When long profiles are lifted over the right side of the bed, their ends get set down on the painted cross members. We want a bare landing there that takes the knocks and can be replaced.

Measure x from the bed's middle and y from the cross member's centre line. The member is a tube 160 wide with 12 mm corner radii, and its top is level with the side beam, which begins at x = 590. Two M8 threads, 8 deep, are at x = 85 and 525, y = −55. A clamp base ends at x = 5 and a sheet cover starts at x = 660; keep between them. Height above is ample.

A quarter of the heaviest load, 1,000 N, may rest on one landing. Coolant mist reaches it, and paint would soon be scraped off. Three per machine make 120 a year.

The tube backs this plate along nearly all its length, so it has to resist dents and not bending. I use 8 mm S235, cut by laser to 620 x 140 with 2 mm corner radii. It runs from x = 20 to 640: 15 clear of the clamp base, 20 clear of the cover, and 50 onto the side beam, so its end is carried too.

The 140 width covers the tube's flat, which is 136, and stands only 2 over each rounded corner, which leaves little for a profile to catch.

Two 9 mm holes take the M8 screws. Both holes lie near one long edge, which leaves most of the surface free of screw heads. In plain holes the heads of cap screws would stand 8 mm proud, where a profile can land on them or catch as it slides. So both holes have a 90° countersink, 19 mm wide at the top and 5 deep, for stock countersunk M8 x 16 screws, whose heads lie about 0.5 mm under the surface. Their length includes the head, so with 8 mm of plate they fill the 8 mm thread and end about 0.5 past it, inside the tube.

Zinc plating suits it better than paint: it survives sliding aluminium longer, and a scratch doesn't flake.

CAD program (OpenSCAD, mm):

```openscad
// Support plate. The origin is the middle of its underside, which lies at x = 330, y = 0 in the brief's measure.

$fn = 96;
eps = 0.01;

SUPPORT = [620, 140, 8];
SUPPORT_X = 330;
SUPPORT_HOLES = [85, 525];
SUPPORT_HOLE_Y = -55;
CORNER = 2;
CLEAR = 9;  // M8
COUNTERSINK = 19;  // width at the top, at 90 degrees: sinks the heads of countersunk M8 screws by about 0.5

// A hole down from the origin, with a 45 degree lead-in at its top.
module hole(d, depth, lead_in) {
    translate([0, 0, -depth - eps])
        cylinder(d = d, h = depth + 2 * eps);
    translate([0, 0, -lead_in])
        cylinder(r1 = d / 2, r2 = d / 2 + lead_in + eps, h = lead_in + eps);
}

module oblong(size, radius) {
    offset(r = radius)
        offset(delta = -radius)
            square(size, center = true);
}

difference() {
    linear_extrude(SUPPORT[2])
        oblong([SUPPORT[0], SUPPORT[1]], CORNER);
    for (x = SUPPORT_HOLES)
        translate([x - SUPPORT_X, SUPPORT_HOLE_Y, SUPPORT[2]])
            hole(CLEAR, SUPPORT[2], (COUNTERSINK - CLEAR) / 2);
}
```
